Could you do the soft grip for a pulled trolley? It covers the top of the handle, a powder-coated 16 mm round tube bent to an arch of 102 mm centreline radius through about 176 degrees. People pull up to 220 N on it, sometimes from the middle and sometimes from one side, with bare or wet hands. It should fill an adult's hand, and it mustn't slip round or creep along the tube. It can be slid on from one end before the handle gets its other parts. Rain and sun, 100,000 a year, and it has to be cheap.

A straight length of extruded foam tube is enough: it is soft enough to take the arch's curve by itself, so no curved mould is needed. The shop only cuts it to length.

The bore is 14, so it stretches by 2 mm over the 16 mm tube and holds by friction without glue. The outside is 29, which gives a 7.5 mm wall and a comfortable girth. A 220 N pull over a hand some 80 mm wide presses on it with 220 / (29 × 80), about 0.1 MPa.

Because people pull from the middle or from either side, the foam covers the whole arch and 2 mm of the straight at each end, about 318 mm in all.

CAD program (OpenSCAD, mm):

```openscad
/*
Grip, cut straight but drawn in the curve it takes on the handle.

The origin is midway between the two rivets on which the handle folds; z runs up along the trolley's frame, y to the rear.
*/

$fn = 96;

TUBE = 16;
LEG_X = 126;
PIVOT_WASHER = 1.2;  // the rivets are set tight on nylon washers, whose friction keeps the handle folded
PIVOT_SQUEEZE = 0.08;
PIVOT_GAP = PIVOT_WASHER - PIVOT_SQUEEZE;
HANDLE_X = LEG_X - TUBE - PIVOT_GAP;
CRANK_Y = 17.2;  // the bend in each handle leg, back and up from its rivet
CRANK_Z = 36;
HANDLE_TILT = 3;
ARCH_UP = 210;
ARCH_R = 102;
HANDLE_TAPER = acos(ARCH_R / norm([HANDLE_X, ARCH_UP])) - atan2(ARCH_UP, HANDLE_X);
GRIP = 29;
GRIP_BORE = 14;
GRIP_LEG = 2;

eps = 0.01;

// A round bar along the arch and its two short legs, drawn in the xy plane about the arch's centre.
module grip_bar(d, leg) {
    rotate(HANDLE_TAPER)
        rotate_extrude(angle = 180 - 2 * HANDLE_TAPER, $fn = 360)
            translate([ARCH_R, 0])
                circle(d = d, $fn = 96);

    for (side = [0, 1])
        mirror([side, 0, 0])
            rotate(HANDLE_TAPER)
                translate([ARCH_R, eps, 0])
                    rotate([90, 0, 0])
                        cylinder(d = d, h = leg + eps);
}

translate([0, CRANK_Y, CRANK_Z])
    rotate([HANDLE_TILT, 0, 0])
        translate([0, 0, ARCH_UP])
            rotate([90, 0, 0])
                difference() {
                    grip_bar(GRIP, GRIP_LEG);
                    grip_bar(GRIP_BORE, GRIP_LEG + 1);
                }
```
